House circuits return to the load center through their neutral wires, and this bar collects them. Two bars per panel share at least 30 wires from 14 to 4 AWG, one to a way, each clamped from the front by an M6 screw with a 7.5 mm head. A bar may carry 100 A.

Measure along the bar from its supply stud.

- Stud: M6, rising through the bar from a copper strap that lies under it. A 14 mm washer or the supply lug sits on top.
- Supply lug: two lips, 9.7 mm apart and 2 mm deep, must straddle the bar so that it can't turn.
- Base: a channel with 13.4 mm between its centring ribs. It runs 12.5 mm past the stud one way and 305 mm the other.
- Sprung catches: in pairs at about 73, 138 and 232 mm, one on each side. Their 0.8 mm barbs close 1.4 mm above the bar's underside.

It is an indoor, price-driven product. Plan for 200,000 bars a year.

Every feature that runs the bar's length can come from one die, so the bar is sawn from an extrusion in aluminium 6101-T6, then drilled, tapped and tinned.

The section is 12.7 mm wide at the foot and 15.6 mm high. A groove 1.6 mm deep on each side takes the catches' barbs. Above the shoulder the bar narrows to 9.5 mm, which fits between the supply lug's lips with 0.2 mm to spare.

Eighteen ways give 36 over two bars, against 30 wires. Their pitch of 9.5 mm leaves 2 mm between screw heads and 3 mm of metal between the 6.5 mm wire bores. Above each bore the screw has 5.3 mm of thread.

The weakest section, through a way, keeps about 61 mm², so 100 A gives 100 / 61 = 1.6 A/mm².

The 194 mm length covers the stud, all the ways and the two nearer pairs of catches. A plain 6.4 mm hole drops over the stud, 15 mm from the first way.

The model, in CadQuery:

```python
"""Neutral bar. y runs up from the load center's lower end; the supply stud is at y = STRAP_Y."""

import cadquery as cq

PITCH = 25.4
STRAP_Y = 403.5
BAR_HIGH, BAR_WIDE, BAR_LAND, BAR_SHOULDER, GROOVE = 15.6, 12.7, 9.5, 7.5, (1.2, 2.9)
WAY, WAY_Z, WAY_PITCH = 6.5, 7, 3 * PITCH / 8  # for 14 to 4 AWG
NEUTRAL_SPAN, NEUTRAL_WAYS = (221.5, 415.5), [388.5 - WAY_PITCH * i for i in range(18)]
STUD_HOLE = 6.4


def bar_section():
    wide, land = BAR_WIDE / 2, BAR_LAND / 2
    half = [(wide, 0), (wide, GROOVE[0]), (land, GROOVE[0]), (land, GROOVE[1]), (wide, GROOVE[1]),
            (wide, BAR_SHOULDER), (land, BAR_SHOULDER + 1), (land, BAR_HIGH)]
    return half + [(-x, z) for x, z in reversed(half)]


def terminal_bar(span, ways):
    y0, y1 = span
    bar = (
        cq.Workplane("XZ", origin=(0, y1, 0))
        .polyline(bar_section())
        .close()
        .extrude(y1 - y0)
        .edges("|Y")
        .filter(lambda e: round(e.Center().z, 3) in (0, BAR_SHOULDER, BAR_HIGH))
        .fillet(0.4)
    )
    wire_holes = (
        cq.Workplane("YZ")
        .pushPoints([(y, WAY_Z) for y in ways])
        .circle(WAY / 2)
        .extrude(BAR_WIDE, both=True)
    )
    screw_holes = (
        cq.Workplane("XY", origin=(0, 0, WAY_Z))
        .pushPoints([(0, y) for y in ways])
        .circle(3)
        .extrude(BAR_HIGH)
    )
    return bar.cut(wire_holes).cut(screw_holes)


stud_hole = cq.Workplane("XY").center(0, STRAP_Y).circle(STUD_HOLE / 2).extrude(2 * BAR_HIGH, both=True)

result = terminal_bar(NEUTRAL_SPAN, NEUTRAL_WAYS).cut(stud_hole)
```
